The whole manipulator arm hangs from one horizontal plate, screwed up against the swing spindle. Please design that plate.

Datum: the swing axis and the plate's top face; x runs along the boom. The spindle's foot is 100 in diameter with a spigot 50 x 8, and has eight M12 threads on a 72 circle, the first at 22.5 degrees. Below, two upright cheeks 12 thick have their inner faces at y ±60 and run from x -85 to +112.

A brake caliper, 66 wide, stands on top from y 199 to 287. Its plunger of 30 diameter passes down at y 232 to a cylinder below. Four M6 screws on a 46.5 square join the two.

Worst load: 2.7 kN m of tilt and 2.2 kN of weight; the brake drags with 1060 N at y 232. 60 a year.

Tilt settles the thickness. The hardest-pulled screw takes 2700 x 0.033 / (4 x 0.036²) = 17 kN and the next one 7, and the plate carries them 46 and 27 mm sideways to a cheek. On a half plate 118 long, 20 thick gives about 125 MPa; 12 thick would give about 350, the yield of S355.

The body is 236 x 170, which leaves room for welds outside the cheeks. A tongue 70 wide runs out to y 287 and carries the caliper, so one plate holds spindle and brake in line. It blends into the body with hollows of radius 30, which keeps a notch out of the corner.

The outline, the 50.3 hole for the spigot and the 32 hole for the plunger are laser cut. The screw holes, 13.5 and 6.6, are drilled in a jig after welding, because welding pulls the plate.

The part in build123d (millimetres):

```python
"""Column top. The origin lies on the swing axis in the plate's underside; the brief's datum, the top face, is at z = 20."""

import math
from collections import namedtuple
from build123d import *

DOWN = (0, 0, -1)
SIDES = (-1, 1)
CLEAR = {5: 5.5, 6: 6.6, 8: 9, 10: 11, 12: 13.5}
Drilling = namedtuple("Drilling", "at along d depth through thread thread_depth pitch sink reamed", defaults=(False, 0, 0, 0, 0, False))


def drilled(points, along, d, depth, through=True, sink=0):
    return [Drilling(p, along, d, depth, through, sink=sink) for p in points]


def polar(radius, degrees):
    return radius * math.cos(math.radians(degrees)), radius * math.sin(math.radians(degrees))


def ring_of(diameter, count, z, start=0):
    return [(*polar(diameter / 2, start + 360 * k / count), z) for k in range(count)]


def grid_of(dx, dy, z):
    return [(i * dx / 2, j * dy / 2, z) for i in SIDES for j in SIDES]


NECK_SPIGOT = 50
NECK_PCD = 72
TOP_L, TOP_W, TOP_T, TOP_R = 236, 170, 20, 25
CALIPER_Y = 232
CALIPER_W = 66
CALIPER_OUT = 55
CALIPER_SCREWS = 46.5
BRAKE_BORE = 30
TOP_HOLES = drilled(ring_of(NECK_PCD, 8, TOP_T, 22.5), DOWN, CLEAR[12], TOP_T) + drilled([(x, y + CALIPER_Y, z) for x, y, z in grid_of(CALIPER_SCREWS, CALIPER_SCREWS, TOP_T)], DOWN, CLEAR[6], TOP_T)


def belt(circles):
    """The outline that runs counter-clockwise round circles (x, y, r): r 0 is a corner, a negative r a hollow."""
    runs, edges = [], []
    for (x0, y0, r0), (x1, y1, r1) in zip(circles, circles[1:] + circles[:1]):
        heading = math.atan2(y1 - y0, x1 - x0) + math.asin((r0 - r1) / math.dist((x0, y0), (x1, y1)))
        out = Vector(math.sin(heading), -math.cos(heading))
        runs.append((Vector(x0, y0) + out * r0, Vector(x1, y1) + out * r1))
    for (start, end), (following, _) in zip(runs, runs[1:] + runs[:1]):
        edges.append(Edge.make_line(start, end))
        if (following - end).length > 1e-6:
            edges.append(Edge.make_tangent_arc(end, end - start, following))
    return Face(Wire(edges))


def figure(points):
    return Face(Wire.make_polygon(points))


def half_section(points):
    """Points (radius, z) as a face to revolve about Z."""
    return figure([(r, 0, z) for r, z in points])


def drill(holes):
    """Cuts the holes from the piece that is being built; a blind one ends in the drill's point."""
    tools = []
    for h in holes:
        r, mouth = h.d / 2, max(h.d, h.thread) / 2
        points = [(0, 0), *([(h.sink / 2, 0), (mouth, h.sink / 2 - mouth)] if h.sink else [(mouth, 0)])]
        points += [(mouth, h.thread_depth), (r, h.thread_depth)] if 0 < h.thread_depth < h.depth else []
        points += [(points[-1][0], h.depth), (0, h.depth + (0 if h.through else 0.3 * h.d))]
        tools.append(Plane(h.at, z_dir=h.along).location * Solid.revolve(half_section(points), 360, Axis.Z))
    add(tools, mode=Mode.SUBTRACT)


x, y, tongue = TOP_L / 2 - TOP_R, TOP_W / 2 - TOP_R, CALIPER_W / 2 + 2
half = [(x, -y, TOP_R), (x, y, TOP_R), (tongue + 30, TOP_W / 2 + 30, -30), (tongue - 10, CALIPER_Y + CALIPER_OUT - 10, 10)]
with BuildPart() as top:
    with BuildSketch():
        add(belt(half + [(-x, y, r) for x, y, r in reversed(half)]))
        Circle(NECK_SPIGOT / 2 + 0.15, mode=Mode.SUBTRACT)
        with Locations((0, CALIPER_Y)):
            Circle(BRAKE_BORE / 2 + 1, mode=Mode.SUBTRACT)
    extrude(amount=TOP_T)
    drill(TOP_HOLES)

result = top.part
```
